To couple to a trolley, a low factory cart raises this part out of its deck into a 32 mm socket. Heights count from the top of its guide, a plain 30 mm bore 70 mm deep. Lowered, the part must be flush; an actuator lifts it 80 mm, and at least 15 mm of its full width must then enter the socket, whose mouth is at +50 mm. The actuator's 20 mm rod has a 6 mm cross hole, running across the cart at -139 mm when lowered, and ends 10 mm above it. If the socket isn't in line, the part must wait against a spring of 19 mm diameter and 110 mm fitted length, and give way at least 40 mm. Inductive sensors, facing the part along the cart, 16 mm from the axis at -78 and -144 mm, tell raised from lowered: the lower one may see the part only when it is down, the upper one must lose it only when it is up. The pull is 400 N along the cart; 60 are needed a year.

The sensors fix the length. At 151 mm the lower end reaches 7 mm past the lower sensor when down, and stops 7 mm above the upper one when up. The pin is turned from 304 bar, which needs no coating that would wear in the guide.

- **Outside:** 29.9 mm, 0.1 mm under the guide. It passes the sensors at about 1 mm, close enough for stainless steel, which shortens their range.
- **Tip:** tapered to 16 mm over 12 mm, so it finds a socket up to 8 mm aside. Raised, 18 mm of full width is engaged.
- **Bore:** 20.5 mm and 132 mm deep, for the actuator's rod with the spring above it.
- **Slots:** 61 x 6.4 mm through both walls. The spring lifts the part; the 6 mm cross pin draws it down again and lets it yield 55 mm.

With 400 N acting 68 mm above the guide, the hollow section sees 400 x 68/2,044 mm³ = 13 MPa.

The model, in CadQuery:

```python
"""Tow pin, upright: z = 0 is its lower end, 151 mm below the guide's top when lowered.

DECK_Z and EYE_Z count from the floor, where the guide's top is at 390.
"""

import cadquery as cq

DECK_Z = 380
LEAD_IN = 0.8
TOW_D = 30
TOW_PLAY = 0.1
TOW_LIFT = 80
TOW_TIP_D, TOW_TIP_L = 16, 12  # the taper finds a socket that stands aside
TOW_YIELD = 55  # a pin that misses waits on its spring and snaps in later; a hand can push it out of the trolley
GUIDE_FLANGE_T = 10
EYE_Z = 66
ACTUATOR_L = 105 + TOW_LIFT
SOCKET_D, SOCKET_DEPTH, CROSS_PIN_D, CROSS_PIN_UP, CROSS_SLOT = 20.5, 132, 6, 12, 6.4
TOW_Z = EYE_Z + ACTUATOR_L - CROSS_PIN_UP
TOW_L = DECK_Z + GUIDE_FLANGE_T - TOW_Z


r, c = (TOW_D - TOW_PLAY) / 2, LEAD_IN
pin = (
    cq.Workplane("XZ")
    .polyline([(SOCKET_D / 2, 0), (r - c, 0), (r, c), (r, TOW_L - TOW_TIP_L), (TOW_TIP_D / 2, TOW_L), (0, TOW_L),
               (0, SOCKET_DEPTH), (SOCKET_D / 2, SOCKET_DEPTH)])
    .close()
    .revolve(360, (0, 0, 0), (0, 1, 0))
)
cross_slot = (
    cq.Workplane("XZ")
    .center(0, CROSS_PIN_UP + TOW_YIELD / 2)
    .slot2D(TOW_YIELD + CROSS_PIN_D, CROSS_SLOT, 90)
    .extrude(TOW_D, both=True)
)

result = pin.cut(cross_slot)
```
